This part closes the underside of a silver-looking table automaton, which stands on the foot of its own wall. The customer turns the box over and winds it from here. Origin: middle of the case, on the table; z up; mm.

- Inside, the wall follows a serpentine outline, about 98 × 63.
- Three M2 screws hold the part and the movement, at (-44.3, 26.2), (44.3, 26.2) and (-6, -29.2). The part lies against spacers of 4 mm diameter that end at z 2.1.
- The screw heads are 1.3 high and must not touch the table.
- The movement's lowest pin comes down to z 2.35.
- The winding square is at (29.5, 2) and reaches down to z 0.4. The key's pipe is 4.6 in diameter.
- It carries no load beyond the screws' clamping.
- It should match the silver case. 150 are needed a year.

Only 2.1 mm lies between the spacers and the table, and the screw heads take 1.3 of it. A flat sheet of 0.5 leaves the heads 0.3 clear of the table, and its upper face stays 0.25 below the movement's lowest pin. Since it carries nothing, it needs no ribs or flange.

The outline is the wall's own inner line, set in by a further 0.35, so that the sheet drops in without filing although the wall is a casting. Laser cutting follows the serpentine curve at no extra cost and needs no tool. Nickel silver under silver plate matches the case, and stays pale if the plating wears.

The winding hole is 7 mm, which gives the key's pipe 1.2 all round, enough to find the square by feel. The three screw holes are 2.2.

The part in FreeCAD (millimetres):

```python
"""Base. Its lower face is at z 0 here, and 1.6 above the table in the case."""

import math
import FreeCAD as App
import Part
from FreeCAD import Vector

HALF_LENGTH = 52
FRONT = [(0, -33.1), (4, -34.3), (11, -34.9), (20, -34), (27, -32.9), (33, -32.5), (40, -33.1)]  # from the notch
END = [(50.5, 21), (51.3, 14), (HALF_LENGTH, 7), (51.8, 2.6), (51.1, 0)]  # to the notch
BACK = [(25, 34.2), (0, 34.6)]
CORNER_X, CORNER_FRONT, CORNER_BACK, CORNER_R = 45, -28, 27.5, 5.5
WALL_IN, WALL_T = 1.8, 1.25
BASE_T = 0.5
KEY_HOLE = 7
CASE_LUGS = [(-44.3, 26.2), (44.3, 26.2), (-6, -29.2)]
BARREL = (29.5, 2)


def polar(r, angle, about=(0, 0)):
    return about[0] + r * math.cos(math.radians(angle)), about[1] + r * math.sin(math.radians(angle))


def other_side(curve):
    # half a turn about the y axis mirrors a flat curve
    other = curve.copy()
    other.mirror(Vector(0, 0, 0), Vector(0, 1, 0))
    return other


def spline(points, start, end):
    curve = Part.BSplineCurve()
    curve.interpolate(
        Points=[Vector(x, y, 0) for x, y in points],
        InitialTangent=Vector(*start, 0).normalize(),
        FinalTangent=Vector(*end, 0).normalize(),
    )
    return curve


def half_outline(inset):
    """The right half of the serpentine plan, from the front notch to the back.
    It is inset from the edge of the case's top, which stands out beyond the wall by WALL_IN."""
    r = CORNER_R - inset
    front = [(x, y + inset) for x, y in FRONT] + [(CORNER_X, CORNER_FRONT - r)]
    near = [(CORNER_X + r, CORNER_FRONT)] + [(x - inset, -y) for x, y in END]
    far = [(CORNER_X + r, CORNER_BACK)] + [(x - inset, y) for x, y in END]
    back = [(CORNER_X, CORNER_BACK + r)] + [(x, y - inset) for x, y in BACK]

    def corner(a, y, angle, b):
        return Part.Arc(Vector(*a, 0), Vector(*polar(r, angle, (CORNER_X, y)), 0), Vector(*b, 0))

    return [spline(front, (1, -0.4), (1, 0)), corner(front[-1], CORNER_FRONT, -45, near[0]), spline(near, (0, 1), (-0.4, 1)),
            spline(far, (0, -1), (-0.4, -1)), corner(far[0], CORNER_BACK, 45, back[0]), spline(back, (-1, 0), (-1, 0))]


def plan(inset):
    *sides, back = half_outline(inset)
    # the back is smooth across the middle, so it is one curve
    back.join(other_side(back))
    curves = sides + [back] + [other_side(curve) for curve in reversed(sides)]
    return Part.Face(Part.Wire([curve.toShape() for curve in curves]))


holes = [(BARREL, KEY_HOLE), *((lug, 2.2) for lug in CASE_LUGS)]

piece = plan(WALL_IN + WALL_T + 0.35).extrude(Vector(0, 0, BASE_T))
for (x, y), d in holes:
    piece = piece.cut(Part.makeCylinder(d / 2, BASE_T + 2, Vector(x, y, -1)))

result = piece
Part.show(result)
```
